Six hundred of these are needed a year as pivots for the levelling links of a sewer crawler's camera lift. Measured out from the housing's flat flank, which has an M5 thread on the pivot's axis, the 4 mm link lies from 5 to 9 mm; it turns on a polymer bush with an 8 mm bore and a flange 15 mm across and 1 mm thick on the side toward the housing. A 15 mm washer and an M5 screw close the outside. The link swings through 56°, must never be clamped, and can pull across the pivot with 450 N when the camera is struck; the joint is open to water and grit.

A screw tightened on the link itself would clamp it. I make a hollow stud that the M5 screw squeezes hard against the flank, while the link turns on it freely.

The journal is 7.96 mm across for the 8 mm bush. A 14 mm collar fills the space beside the flank and ends at 3.9 mm, and the whole stud is 9.2 mm long. Between collar and washer that leaves 5.3 mm for 5 mm of link and flange, so there is always 0.3 mm of play.

The link's 450 N acts 3.1 mm outside the collar. On a tube of 7.96 by 5.2 mm that bends with 1,395 / 40.5 = 34 MPa, and the bush carries 450 / (8 x 4) = 14 MPa.

303 stainless stands the wet and turns well. The stud comes off the bar complete, with small chamfers that lead the bush on.

The model, in CadQuery:

```python
"""Link stud."""

import cadquery as cq

SLIP = 0.04
BASE_HALF = 30
LINK_THICK = 4
ARM_IN = 35

LINK_STUD = ARM_IN + LINK_THICK + 0.2 - BASE_HALF

collar = ARM_IN - BASE_HALF - 1.1
stud = (
    cq.Workplane("XY")
    .circle(7)
    .extrude(collar)
    .faces(">Z")
    .edges()
    .chamfer(0.3)
    .faces(">Z")
    .workplane()
    .circle(4 - SLIP / 2)
    .extrude(LINK_STUD - collar)
    .faces(">Z")
    .edges()
    .chamfer(0.3)
    .faces(">Z")
    .workplane()
    .hole(2 * 2.6)
)

result = stud
```
